- Holds a floor-marking lamp at the top of a truck's mast, about 2.4 m up. Three on each truck, 600 a year.
- It mounts on the flat face of a steel band, 60 mm high, with two M8 threads side by side, 22 mm apart. Datum: the point midway between them.
- The band's lower edge is 38 mm below the datum at two of the places, and 13 mm below at the third.
- 12 mm behind the band's face stands a mast rail, or at the third place a post's flange. It runs on down behind one or both of the lamp's screws.
- The lamp is 160 x 50 x 42 mm and weighs 0.6 kg. Two M6 threads in its back, a 160 x 50 mm face, are 80 mm apart and 20 mm from the edge opposite the light, and its screws go in from behind.
- It shines along its 50 mm side and should throw its line on the floor 0.5 to 0.8 m out from the lamp.
- Vibration from driving on concrete joints; indoor use.

From 2.35 m up, a beam tilted 15° lands 2.35 x tan 15° = 0.63 m out, in the middle of the range. So the bracket is one strip with one bend of 15°, and the angle is built in rather than adjusted in the field.

I cut it from 3 mm S235 on the laser, holes included, and bend it once. At 140 mm wide it is stiff enough for a 0.6 kg lamp and ends 10 mm inside it on each side. Above the lamp it stays in sight.

The bend lies 58 mm below the mounting holes. That is under the band's edge at all three places, so one bracket serves them all. The lamp's holes sit another 36 mm down the tilted leg. On the mast only 22 mm is free behind them, and a button head takes 3 mm of that, too little for the 25 mm short arm of a 4 mm key. So the lamp is screwed to the bracket on the bench, and both go up together on the M8 screws, which a key reaches from the front. To change a lamp, take the bracket down with it.

The holes are 9 mm for the M8 screws and 6.6 mm for the M6, which leaves a little play to level the line.

CAD program (build123d, mm):

```python
"""Lamp bracket. The datum between the M8 threads, on the band's face, lies at (0, -3, 2478); z points up, and the lamp is on the +y side."""

from build123d import *

Z = (0, 0, 1)
CLEAR = {3: 3.4, 4: 4.5, 5: 5.5, 6: 6.6, 8: 9, 10: 11, 12: 13.5, 16: 17.5}  # ISO 273
MAST_TOP = 2500
BRACKET_T = 3
LAMP, LAMP_SCREWS = (160, 50, 42), [(-40, 20), (40, 20)]
SIDE_LAMP_X, SIDE_LAMP_Z, SIDE_LAMP_TILT, LAMP_BOLTS = 217, 2420, 15, [(206, 2478), (228, 2478)]


def profile(plane, corners):
    """A sketch through corners (u, v) or (u, v, radius)."""
    with BuildSketch(plane) as sketch:
        Polygon(*[p[:2] for p in corners], align=None)
        for u, v, radius in [p for p in corners if len(p) > 2 and p[2]]:
            fillet(sketch.vertices().sort_by_distance((u, v, 0))[0], radius)
    return sketch.sketch


def circles(plane, spots, d):
    with BuildSketch(plane) as sketch:
        with Locations(*spots):
            Circle(d / 2)
    return sketch.sketch


def folded(plane, line, t, radius):
    """Section of a bent sheet: one face follows line, and the metal lies to its left."""
    points = [Vector(p[:2]) for p in line]
    ways = [(b - a).normalized() for a, b in zip(points, points[1:])]
    right, left = [], []
    for p, given, a, b in zip(points, line, ways[:1] + ways, ways + ways[-1:]):
        q, turn = p + Vector(Z).cross(a + b) * (t / (1 + a.dot(b))), a.cross(b).Z
        inner = given[2] if len(given) > 2 else radius
        right.append((p.X, p.Y, inner + t * (turn > 0) if abs(turn) > 1e-6 else 0))
        left.append((q.X, q.Y, inner + t * (turn < 0) if abs(turn) > 1e-6 else 0))
    return profile(plane, right + left[::-1])


def holes(plane, spots, d, depth):
    """Drills the part that is being built, from plane along its normal."""
    extrude(circles(plane, spots, d), amount=depth, mode=Mode.SUBTRACT)


SIDE_LAMP_AT = Pos(0, 0, SIDE_LAMP_Z) * Rot(SIDE_LAMP_TILT - 90, 0, 0)
LAMP_DOWN = 16

end = (SIDE_LAMP_AT * Pos(0, LAMP_DOWN + 36, 0)).position
with BuildPart() as bracket:
    extrude(folded(Plane.YZ, [(end.Y, end.Z), (0, SIDE_LAMP_Z), (0, MAST_TOP)], BRACKET_T, 4), amount=LAMP[0] / 2 - 10, both=True)
    holes(Plane(SIDE_LAMP_AT), [(u, LAMP_DOWN + v) for u, v in LAMP_SCREWS], CLEAR[6], -BRACKET_T)
    holes(Plane.XZ, [(x - SIDE_LAMP_X, z) for x, z in LAMP_BOLTS], CLEAR[8], BRACKET_T)

result = bracket.part
```
